- One of two charging poles on the rear wall of a floor robot; carries up to 1.2 A at 20 V.
- Datum: middle of a flat land on the wall's outside.
- The wall has two slots, 2.4 × 4.3 mm, centred 14.6 mm to each side. It is 2.8 mm thick there.
- The dock's sprung nose, 14 wide and 10 high, presses on the pole; the land is turned 16° from the nose's face. The robot may dock 9 mm off to either side.
- The charge lead joins it from behind the wall.
- Wiped at every docking; damp, dusty floor air.
- 120,000 a year, fitted by hand without screws.

A staple does the whole job: a flat face outside, two tabs through the wall, folded over behind it. No screw or glue is needed, and a tab is there for the lead.

It is cut from brass strip, 4 mm wide and 0.38 thick. That bends to a 0.4 mm inside radius and gives 1.5 mm² for 1.2 A. Nickel plating, 5 µm, keeps the wiped face from tarnishing in damp air.

The face is 29 mm long, with some 27 mm flat between the bends. With the robot 9 mm off, some 11 mm of the 14 mm nose still lies over it; as the land is turned, the nose touches along an edge. The tabs start 6.5 mm long; folded, they lie just behind the 2.8 mm wall and grip it.

CAD program (FreeCAD, mm):

```python
"""Charging contact. Its two tabs pass through the wall and are folded over behind it."""

import math
import FreeCAD as App
import Part
from FreeCAD import Vector

CONTACT_L = 29
CONTACT_W = 4
CONTACT_T = 0.38


def strip(path, width):
    """The outline of a band of that width along a path."""
    ways = [(b - a).normalize() for a, b in zip(path, path[1:])]
    sides = [[], []]
    for point, a, b in zip(path, ways[:1] + ways, ways + ways[-1:]):
        across = Vector(-(a + b).y, (a + b).x, 0) * (width / 2 / (1 + a.dot(b)))
        sides[0].append(point - across)
        sides[1].append(point + across)
    points = sides[0] + sides[1][::-1]
    return Part.Face(Part.makePolygon(points + points[:1]))


def bent_strip(path, thickness, radius, width):
    """A strip of that width along z, bent along a path of (x, y) with that inside radius."""
    path = [Vector(x, y, 0) for x, y in path]
    side = strip(path, thickness)
    side.translate(Vector(0, 0, -width / 2))
    bent = side.extrude(Vector(0, 0, width))
    for way, r in ((1, radius), (-1, radius + thickness)):
        corners = []
        for a, corner, b in zip(path, path[1:], path[2:]):
            inward = (a - corner).normalize() + (b - corner).normalize()
            corners.append(corner + inward * (way * thickness / 2))
        edges = [e for e in bent.Edges if any(e.CenterOfMass.distanceToPoint(c) < 1e-4 for c in corners)]
        bent = bent.makeFillet(r, edges)
    return bent


CONTACT_TAB, CONTACT_BEND_R, CONTACT_FOLD = 6.5, 0.4, 3.2


def contact_path(folded):
    face, end = CONTACT_T / 2, CONTACT_L / 2 - CONTACT_T / 2
    tail = CONTACT_TAB - CONTACT_FOLD + (2 - math.pi / 2) * (CONTACT_BEND_R + face)
    half = [(face, end), (face - CONTACT_FOLD, end), (face - CONTACT_FOLD, end - tail)] if folded else [(face, end), (face - CONTACT_TAB, end)]
    return half[::-1] + [(x, -y) for x, y in half]


folded = True

contact = bent_strip(contact_path(folded), CONTACT_T, CONTACT_BEND_R, CONTACT_W)

result = contact
Part.show(result)
```
